- Task: the grip by which a wearer tightens the elastic side strap of a belt that carries a wearable seat. He pulls it forward, presses it down, and later peels it off.
- Datum: the tab's rear end, measured along the belt.
- Elastic strap: 44 mm wide, 1.5 mm thick; its end lies under the first 20 mm and is sewn there.
- Hook tape: 44 mm wide, sewn underneath from 21 to 57 mm.
- The belt curves round the hip with a radius of about 105 mm.
- Load: 36 N along the belt, which is one hanging leg doubled in a step.
- Used with gloves, several times a shift; sweat and dust.
- Yearly need: 3,000.

The first 64 mm keep the strap's full width of 44 mm, so both the sewn lap and the whole hook tape are covered. From there the tab narrows to 16 mm, and its last 8 mm to 14. That leaves 47 mm of free tongue beyond the hooks, enough for a gloved finger and thumb. Peeling starts at the middle of the tape's front edge, so it takes less force than lifting the full width at once.

The material is a coated cloth, 1.5 mm thick: stiff enough to stand off the belt at the tip, yet it follows the hip's curve. The cut edges of a coated cloth do not fray, so it needs no hem. A steel-rule die cuts the tapered outline.

CAD program (CadQuery, mm):

```python
"""Grey tab."""

import math
import cadquery as cq

STITCH = 0.05
BELT_T = 2
TENSION_T = 1.5
BELT_PLAN = [66, (45, 52), 48, (45, 97), 12, (70, 104)]
GREY_TAB = [(0, 22), (64, 22), (96, 8), (104, 7)]


def blend(rows, s, column):
    """A column of a table at s, eased from row to row."""
    for a, b in zip(rows, rows[1:]):
        if s <= b[0]:
            t = max(s - a[0], 0) / (b[0] - a[0])
            return a[column] + (b[column] - a[column]) * t * t * (3 - 2 * t)
    return rows[-1][column]


outside = BELT_T / 2 + 1.5 * TENSION_T + STITCH
radius = BELT_PLAN[5][1] + outside
bend, end = GREY_TAB[-2][0], GREY_TAB[-1][0]


def section(s):
    """The outline across the tab at s along its middle layer: round the bend, then straight on."""
    angle = min(s, bend) / radius
    run = max(s - bend, 0)
    along = (math.cos(angle), 0, math.sin(angle))
    origin = (
        radius * math.sin(angle) + run * along[0],
        0,
        radius * (1 - math.cos(angle)) + run * along[2],
    )
    plane = cq.Plane(origin=origin, xDir=(0, 1, 0), normal=along)
    return cq.Workplane(plane).rect(2 * blend(GREY_TAB, s, 1), TENSION_T).val()


def loft(start, stop, count):
    wires = [section(start + (stop - start) * k / count) for k in range(count + 1)]
    return cq.Workplane(obj=cq.Solid.makeLoft(wires))


curved = loft(0, bend, math.ceil(bend / 5))
tip = loft(bend, end, math.ceil((end - bend) / 5))

result = curved.union(tip, clean=False)
```
